Please design the rear end of a 90 V DC motor. It holds the rear bearing and brush gear, and brushes must be changed from outside without touching the wiring. Distances are from the frame tube's end; angles from the terminal box, which sits at 0°, counter-clockwise seen from the rear.

- Tube: 122 mm outside, register 116 x 6.5 mm, with a 3.2 mm notch at 0° that fixes the brushes to the field.
- Bearing 6203 (40 mm) from 26 to 38 mm, then a 1.9 mm wave washer pressing with 70 N. It enters unseen.
- Two M6 tie rods on a 94 mm circle, at 135° and 315°.
- Brush plate: rear face at 25 mm, two M4 screws 72 mm apart, at 0° and 180°.
- Brushes: 14.5 mm, at 90° and 270°, under keepers 22 x 12 mm.
- Leads: grommet for an 11 mm hole, at 7 mm, 0°.
- Box screw: M4, at 13 mm, 12.5 mm off centre toward 270°.

The bearing carries about 490 N x 40/260 = 75 N. Condensate must drain with the box at the side and 270° at the bottom. 3,000 a year.

Two side openings, posts and bosses in one thin shell make this a die casting in A380, with a slide for each brush port. At 3,000 a year milling them would cost more. The spigot and bearing seat are turned.

Each port has a flat face, 39 x 62 mm, and an opening of 30 x 53 mm, so keeper and brush come straight out. Bosses in two opposite corners take M4 cover screws. The leads leave on another side and stay untouched.

A 3 mm hole in the spigot takes a pin that drops into the tube's notch, so the brushes cannot be fitted at a wrong angle.

The bearing seat is blind, which closes the end, and deep enough for the wave washer. Its mouth has a 1.5 mm lead-in because the bearing is entered unseen.

Two posts carry the brush plate. The tie rods pass through ribbed bosses that lead their pull into the wall. A 3 mm weep hole lies opposite the terminal box. Alone it would miss the need: with the box at the side it is level with the shaft, about 60 mm above the lower brush cover, and water could cover the lower brush before it drains. So a second 3 mm hole, drilled from the same side, passes through the side wall of the lower port, 2.5 mm from its flat face. Its top is 59 - 2.5 - 1.5 = 55 mm below the shaft, and the lower keeper's screws reach down to 49.7 mm, so the water stays 5 mm below them. About 2 mm of water stays on the cover. A hole in the cover would drain that too, but the two covers are alike and could be swapped when the brushes are changed.

The model, in build123d:

```python
"""Rear shield."""

import math
from build123d import *

DRAFT = 2
SLIP = 0.07
LEAD_IN = 1
BLIND_LEAD_IN = 1.5
UNC, PIPE = 9.525, 13.157  # 3/8-16 and R1/4
PITCH = {2.5: 0.45, 3: 0.5, 4: 0.7, 6: 1, UNC: 1.588, PIPE: 1.337}
TAP_DRILL = {2.5: 2.05, 3: 2.5, 4: 3.3, 6: 5, UNC: 8, PIPE: 11.8}
CLEAR = {3: 3.4, 4: 4.5, 6: 6.6, UNC: 10.5, PIPE: 13.5}
B6203 = (17, 40, 12, 24.4)
MOTOR_D = 122
TUBE_AT = 25
TUBE_L = 211
REGISTER_D = 116
REGISTER_L = 6
INDEX_PIN = (3, 6)
INDEX_AT = -2.5
SHIELD_ID = 111
SHIELD_T = 4
HUB_D = 48
REAR_AT, REAR_L, REAR_TAPER, REAR_RIM, REAR_NOTCH, REAR_WEEP_D, REAR_WEEP_AT = TUBE_AT + TUBE_L, 44, 0.8, 3.5, 26, 3, 6
PORT, PORT_Y, PORT_WALL = (39, 62), 59, 4.5  # brush ports
PORT_WEEP_IN = 2.5  # from the lower port's face
LAND_W, LAND_H, LAND_ANGLE = 15, 1, 152
LID_R = 5
LID_INSET = 5.5
LID_TAP = 8.5
TIE_R = 47
TIE_ANGLE = 135
BOX_AT = 234
BOX_SCREWS = [(-15, -12.5), (15, 12.5)]
LEAD_AT = 9
GROMMET = (11, 6.5, 6)
EARTH_AT = (-12.5, 10.5)
REAR_BEARING = 262
WAVE_H = 1.9
POST_AT = 25
POST_PITCH = 72
DOWN = (Align.CENTER, Align.CENTER, Align.MAX)
CUT = Mode.SUBTRACT


def polar(r, angle):
    return r * math.cos(math.radians(angle)), r * math.sin(math.radians(angle))


def bolt_circle(d, count=4, start=45):
    return [polar(d / 2, start + 360 * k / count) for k in range(count)]


def lid_screws(size):
    return [(s * (size[0] / 2 - LID_INSET), s * (size[1] / 2 - LID_INSET)) for s in (-1, 1)]


def outline(*corners):
    """A polygon; a third number rounds that corner."""
    with BuildSketch() as flat:
        Polygon(*[c[:2] for c in corners], align=None)
        for x, y, r in (c for c in corners if len(c) == 3):
            fillet(flat.vertices().sort_by_distance((x, y, 0))[0], r)
    return flat.sketch


def turn(*corners, mode=Mode.ADD):
    """Revolves a section of (radius, z) corners about z."""
    return revolve(Plane.XZ * outline(*corners), Axis.Z, mode=mode)


def drill(places, d, depth):
    with Locations(*places):
        Cylinder(d / 2, depth, align=DOWN, mode=CUT)


def tap(places, d, depth):
    """Blind threads, drilled three pitches deeper."""
    drill(places, d, depth)
    drill(places, TAP_DRILL[d], depth + 3 * PITCH[d])


def on(plane, points):
    return [plane.location * Pos(*p) for p in points]


def lead_in(places, d, size=LEAD_IN):
    with Locations(*places):
        Cone(d / 2, d / 2 + size, size, align=DOWN, mode=CUT)


def level(z):
    return Plane.XY.offset(z)


PORT_SEATS = [Plane((0, s * PORT_Y, PORT[0] / 2), (0, 0, 1), (0, s, 0)) for s in (1, -1)]
TIES = bolt_circle(2 * TIE_R, 2, TIE_ANGLE)
POSTS = bolt_circle(POST_PITCH, 2, 0)


def radial(angle, z):
    """A place on the motor's skin, looking outward."""
    return Rot(0, 0, angle) * Pos(MOTOR_D / 2, 0, z) * Rot(0, 90, 0)


BOX_SEAT, REAR_BOX_SEAT, FRAME_EARTH = (Pos(0, -y) * radial(0, BOX_AT + x - z) for (x, y), z in zip([*BOX_SCREWS, EARTH_AT], (TUBE_AT, REAR_AT, TUBE_AT)))
REAR_WEEP_SEAT = radial(180, REAR_WEEP_AT)
PORT_WEEP_SEAT = Pos(-PORT[1] / 2 - 1, PORT_WEEP_IN - PORT_Y, PORT[0] / 2) * Rot(0, -90, 0)  # drains the lower port with the box at the side
LEAD_SEAT, INDEX_SEAT = radial(0, BOX_AT + LEAD_AT - REAR_AT), radial(0, INDEX_AT)
PORT_SCREWS = [p for seat in PORT_SEATS for p in on(seat, lid_screws(PORT))]


def tie_bosses():
    """Ribs lead the pull of the tie rods into a shield's wall."""
    with BuildSketch() as plan, PolarLocations(TIE_R, 2, TIE_ANGLE):
        Circle(6.5)
        Rectangle(MOTOR_D / 2 - TIE_R - 3, 4.5, align=(Align.MIN, Align.CENTER))
    return plan.sketch


REAR_HUB = REAR_BEARING - REAR_AT


def port_window(size, wall):
    """The opening under a lid, with a boss left in two corners."""
    with BuildSketch() as window:
        Rectangle(size[0] - 2 * wall, size[1] - 2 * wall)
        with Locations(*[(s * size[0] / 2, s * size[1] / 2) for s in (-1, 1)]):
            Rectangle(4 * LID_INSET, 4 * LID_INSET, mode=CUT)
        fillet(window.vertices(), 2.5)
    return window.sketch


def brush_ports():
    return [Solid.extrude_taper((seat * port_window(PORT, PORT_WALL)).face(), -22 * seat.z_dir, DRAFT) for seat in PORT_SEATS]


def rear_shield_casting():
    r, inner, spigot, face = MOTOR_D / 2, SHIELD_ID / 2, (REGISTER_D - SLIP) / 2, REAR_L - REAR_RIM
    floor = face - SHIELD_T
    with BuildPart() as shield:
        turn((0, -REGISTER_L), (spigot, -REGISTER_L), (spigot, 0), (r, 0), (r - REAR_TAPER, REAR_L, 1.5), (inner + 1, REAR_L), (inner, face),
             (HUB_D / 2 + 1, face), (HUB_D / 2, REAR_L), (0, REAR_L))
        with BuildSketch(level(REAR_L)), Locations((-r, 0)):
            Rectangle(20, REAR_NOTCH)  # the gap in the rim
        extrude(amount=-REAR_RIM, taper=10, mode=CUT)
        with BuildSketch(level(face)), Locations(*TIES):
            Circle(8)
        extrude(amount=REAR_RIM, taper=10)
        with BuildSketch(), PolarLocations(r - 2, 1, LAND_ANGLE):
            Rectangle(4 + 2 * LAND_H, LAND_W)
        extrude(amount=REAR_L - 1.5, taper=DRAFT / 2)
        Box(2 * MOTOR_D, 2 * PORT_Y, 3 * REAR_L, mode=Mode.INTERSECT)
        with BuildSketch(Plane.XZ):
            add(outline((-PORT[1] / 2 - 0.7, 0), (PORT[1] / 2 + 0.7, 0), (PORT[1] / 2, PORT[0], LID_R), (-PORT[1] / 2, PORT[0], LID_R)))
        extrude(amount=PORT_Y, both=True)
        turn((0, -REGISTER_L), (inner, -REGISTER_L), (inner - 1.2, floor, 2), (HUB_D / 2 + 0.6, floor, 2), (HUB_D / 2, REAR_HUB), (0, REAR_HUB), mode=CUT)
        add(brush_ports(), mode=CUT)
        with BuildSketch(level(floor)), Locations(*POSTS):
            Circle(5)
        extrude(amount=POST_AT - floor, taper=2 * DRAFT)
        extrude(level(floor) * tie_bosses(), REAR_HUB - floor, taper=DRAFT / 2)
    return shield.part


WAVE_SEAT = REAR_BEARING + B6203[2] + WAVE_H - REAR_AT
REAR_HOLES = [(LEAD_SEAT, GROMMET[0]), (REAR_WEEP_SEAT, REAR_WEEP_D), (PORT_WEEP_SEAT, REAR_WEEP_D), (INDEX_SEAT, INDEX_PIN[0])]

with BuildPart() as shield:
    add(rear_shield_casting())
    drill([level(WAVE_SEAT)], B6203[1], WAVE_SEAT)
    lead_in([level(REAR_HUB).reverse()], B6203[1], BLIND_LEAD_IN)
    drill(on(level(REAR_L), TIES), CLEAR[6], REAR_L)
    tap(on(level(POST_AT).reverse(), POSTS), 4, LID_TAP)
    tap(PORT_SCREWS, 4, LID_TAP)
    for seat, d in (*REAR_HOLES, (REAR_BOX_SEAT, 4)):
        drill([seat], d, 9)

result = shield.part
```
